A folding rotor arm must lock without play in two positions and come free at the push of a fingertip from below. This pin does the locking. Heights count from the upper face of the 2 mm lower deck.

- The deck has two 6.8 mm seats joined by a curved slot 4.2 mm wide. Between the positions, the pin travels along the slot and must stay captive.
- Above the deck, the pin slides in a 7 mm hole in the arm, which starts at +1 mm and has its roof at +25 mm.
- A spring, 4.6 mm outside, bears on that roof. It needs 17.2 mm of length when locked, where it gives 10 N, and may shorten by 3.2 mm.
- The shell beside the pin hangs down to −23 mm, and the finger must reach the pin past it.
- A push on the arm loads the pin sideways with 950 N.
- Outdoors in rain. Yearly need: 800.

Locking without play calls for a wedge. The pin tapers from 6.5 to 6.96 mm over 4.1 mm and meets the 6.8 mm seat at the deck's upper face. The half angle is about 3°, so friction keeps a side load from driving the pin out.

Below the taper, a neck of 3.8 mm is 3 mm long. Pushed up by 3.2 mm, it straddles the 2 mm deck with 0.5 mm to spare at each end and runs in the slot. The thicker button below keeps the pin captive. It reaches to −26 mm, 3 mm past the shell.

The top ends at +21.8 mm, so the roof stops the push at 3.2 mm. A 5 mm bore, 14 mm deep, houses the spring.

At 950 N the 6.8 mm section sees 26 MPa in shear. Stainless 303 resists rain and turns well. The pin is turned from both ends, tumbled and blackened.

CAD program (CadQuery, mm):

```python
"""Lock pin. z = 0 on the lower deck. Pushed up, its neck runs in the deck's slot."""

import cadquery as cq

DECK_GAP = 30
LOCK_D = 7
LOCK_SEAT = 6.8
LOCK_NECK = 3.8
LOCK_TRAVEL = 3.2
LOCK_ROOF = 10
LOCK_NOSE, LOCK_BUTTON = (6.5, 2.7), (6.4, 26)
LOCK_SPRING_FITTED = 17.2

LOCK_TOP, LOCK_FLOOR = (DECK_GAP / 2 + LOCK_ROOF - below for below in (LOCK_TRAVEL, LOCK_SPRING_FITTED))
LOCK_SHANK, LOCK_BORE, LOCK_GROOVE = LOCK_D - 0.04, 5, 3
LOCK_TAPER = LOCK_NOSE[1] * (LOCK_SHANK - LOCK_SEAT) / (LOCK_SEAT - LOCK_NOSE[0])
LOCK_UPPER = [(LOCK_SHANK - 1, LOCK_TOP), (LOCK_SHANK, LOCK_TOP - 0.5), (LOCK_SHANK, LOCK_TAPER)]
LOCK_LOWER = [(LOCK_BUTTON[0] - 1, -LOCK_BUTTON[1]), (LOCK_BUTTON[0], 0.5 - LOCK_BUTTON[1]), (LOCK_BUTTON[0], -LOCK_NOSE[1] - LOCK_GROOVE),
              (LOCK_NOSE[0], -LOCK_NOSE[1])]

neck = [(LOCK_NECK, z) for _, z in LOCK_LOWER[2:]]
# A closed profile of (diameter, z), revolved about Z.
profile = [(0, -LOCK_BUTTON[1]), *LOCK_LOWER[:3], *neck, LOCK_LOWER[3], *LOCK_UPPER[::-1], (0, LOCK_TOP)]
pin = (
    cq.Workplane("XZ")
    .polyline([(d / 2, z) for d, z in profile])
    .close()
    .revolve(360, (0, 0), (0, 1))
)
bore = cq.Workplane("XY", origin=(0, 0, LOCK_FLOOR)).circle(LOCK_BORE / 2).extrude(LOCK_TOP - LOCK_FLOOR)

result = pin.cut(bore)
```
